Please design the upright of a small wind turbine's foot. It carries the mast and leads the power cable out sideways.

Heights run from the underside of the base plate. That plate is 12 mm thick with a 58.5 mm hole. At the top sits a flange whose underside is at 390 mm, with a recess 52.5 mm across and 2 mm deep round a 40 mm hole. M10 bolt ends stand below it on a 90 mm circle. A cable boss with a 33.8 mm neck enters from one side at 80 mm. Three 5 mm gussets brace the upright up to 208 mm, 120° apart, with the boss midway between two of them. All of these become one piece with it.

The worst gust pushes with 500 N at 1,576 mm. The foot stands outdoors for years. A 36 mm plug must pass inside. We need 1,500 a year.

The gust gives 500 N × 1.564 m = 782 N m at the base plate. A standard 60.3 × 5 mm tube has a section modulus of 11,100 mm³, so it works at 70 MPa. Its 50.3 mm bore passes the plug, and its outside leaves room for a weld inside the bolt ends.

The cable hole is the weak place. With 34 mm cut from one side, and neither boss nor gussets counted, the stress is still only about 130 MPa, so S235 is enough.

The tube is sawn and turned to 386 mm. Its lower end is turned to 58 mm for 6 mm: this spigot centres in the base plate while the shoulder stands on top. The upper end has a 4 mm bevel that leaves a 1 mm lip, 52.3 mm across. The lip centres the flange, and the bevel lets the weld go through the wall. The side hole is milled, and the tube is powder coated after welding.

The model, in CadQuery:

```python
"""Foot tube. z = 0 is its lower end, 6 mm above the underside of the base plate."""

import cadquery as cq

MAST_D = 60.3
MAST_WALL, MAST_BEVEL = 5, 4
MAST_BORE, MAST_LIP_D = MAST_D - 2 * MAST_WALL, MAST_D - 2 * MAST_BEVEL
FLANGE_RECESS = 2
FOOT_L, FOOT_FLANGE_T = 400, 10
BASE_T = 12
FOOT_SPIGOT_D, FOOT_SPIGOT_L = 58, 6
FOOT_TUBE_Z = BASE_T - FOOT_SPIGOT_L
FOOT_TUBE_L = FOOT_L - FOOT_TUBE_Z - FOOT_FLANGE_T + FLANGE_RECESS
OUTLET_Z = 80
OUTLET_HOLE = 34


def bevelled_end(end, inward):
    """The corners of a tube's end at a flange, from the outside to the bore."""
    root = end + inward * FLANGE_RECESS
    return [(MAST_D / 2, root + inward * MAST_BEVEL), (MAST_LIP_D / 2, root), (MAST_LIP_D / 2, end), (MAST_BORE / 2, end)]


spigot = [(MAST_BORE / 2, 0), (FOOT_SPIGOT_D / 2, 0), (FOOT_SPIGOT_D / 2, FOOT_SPIGOT_L), (MAST_D / 2, FOOT_SPIGOT_L)]
outlet = cq.Workplane("XZ").center(0, OUTLET_Z - FOOT_TUBE_Z).circle(OUTLET_HOLE / 2).extrude(MAST_D)
foot = (
    cq.Workplane("XZ")
    .polyline([*spigot, *bevelled_end(FOOT_TUBE_L, -1)])
    .close()
    .revolve(360, (0, 0), (0, 1))
    .cut(outlet)
)

result = foot
```
